- Purpose: pass the drive from a 30-tooth acetal gear to a toy's crank shaft, and let go between 55 and 85 N mm when a child holds a leg. It must do so again and again, and pick up by itself.
- Datum: the shaft's middle, distances along the shaft.
- Shaft: 3 mm steel with a flat 0.5 mm deep.
- The gear's body lies from -2 to +1.4 mm and needs a bearing to turn and slide on. Its face toward the plate can be shaped to suit.
- A coil spring, 5.1 mm inside, pushes the gear toward plus with 9 N, and with 10.5 N after another 0.5 mm.
- A crank hub, 4.8 mm across, ends at -4.1 mm and is fixed on the shaft.
- Another wheel sweeps across close to the shaft from +1.9 mm on.
- Greased, in a closed case.

Ridges slip at a torque set mainly by spring and angle, where flat faces would depend on friction alone. Six ridges, 0.5 mm high with flanks at 52° from the disc's face, stand between 2.9 and 4.15 mm radius. With 10.5 N at a mean 3.5 mm, and friction between 0.1 and 0.2 for greased acetal on acetal, they let go at about 58 to 73 N mm. The gear then drops into the next grooves by itself. Flanks of 45° would let go at about 45 to 55 N mm, up to 10 N mm below the 55 N mm asked for. The gear's grooves need the same 52° flanks, which I ask of the gear's designer.

A 4.8 mm sleeve on the same piece is the gear's bearing, and fits inside the spring. It runs back to -4.1 mm. The plate is pressed on until the sleeve meets the crank's hub, so the spring's length needs no gauge.

The disc is 8.6 mm across and 1.3 mm thick. It ends at +1.5 mm, 0.4 mm short of the passing wheel. The bore is 0.08 mm under the shaft's size and has the matching flat, which carries the torque. I mould it in acetal, parted through the disc.

The model, in CadQuery:

```python
"""Clutch plate. Pressed down the shaft until its sleeve meets the crank's hub, which sets the spring's length."""

import math
import cadquery as cq


def both_sides(half):
    """A closed outline, symmetric about X = 0, from its right half."""
    return [*half, *[(-x, y) for x, y in reversed(half) if x]]


SHAFT_D = 3
SHAFT_FLAT = 0.5
SHAFT_GRIP = 0.08
CLUTCH_D, CLUTCH_T, CLUTCH_FACE = 8.6, 1.3, 0.2
CLUTCH_RIDGES, CLUTCH_RIDGE_H, CLUTCH_RIDGE_W, CLUTCH_RIDGE_SPAN = 6, 0.5, 0.5, (2.9, 4.15)
CLUTCH_FLANK = 52  # degrees from the disc's face; the gear's grooves need the same
CRANK_NOSE_D = 4.8
CRANK_NOSE = 4.1


def shaft_bore():
    """Grips the crank shaft. Its flat faces Y."""
    radius = (SHAFT_D - SHAFT_GRIP) / 2
    flat = radius - SHAFT_FLAT
    half_chord = math.sqrt(radius**2 - flat**2)
    return (
        cq.Workplane("XY")
        .moveTo(-half_chord, flat)
        .threePointArc((0, -radius), (half_chord, flat))
        .close()
        .extrude(CRANK_NOSE, both=True)
    )


def clutch_ridge():
    """A ridge with flanks at 52 degrees, which lifts the gear against its spring at 58 to 73 N mm when greased."""
    z, high, top = CLUTCH_FACE, CLUTCH_RIDGE_H, CLUTCH_RIDGE_W / 2
    inner, outer = CLUTCH_RIDGE_SPAN
    foot = top + high / math.tan(math.radians(CLUTCH_FLANK))
    return (
        cq.Workplane("YZ")
        .workplane(offset=inner)
        .polyline(both_sides([(top, z - high), (foot, z), (foot, z + 0.2)]))
        .close()
        .extrude(outer - inner)
    )


sleeve = CRANK_NOSE_D / 2
plate = (
    cq.Workplane("XZ")
    .polyline([
        (0, -CRANK_NOSE),
        (sleeve - 0.06, -CRANK_NOSE),
        (sleeve, CLUTCH_FACE),
        (CLUTCH_D / 2, CLUTCH_FACE),
        (CLUTCH_D / 2, CLUTCH_FACE + CLUTCH_T),
        (0, CLUTCH_FACE + CLUTCH_T),
    ])
    .close()
    .revolve(360, (0, 0, 0), (0, 1, 0))
)
for i in range(CLUTCH_RIDGES):
    plate = plate.union(clutch_ridge().rotate((0, 0, 0), (0, 0, 1), i * 360 / CLUTCH_RIDGES))
plate = plate.cut(shaft_bore())

result = plate
```
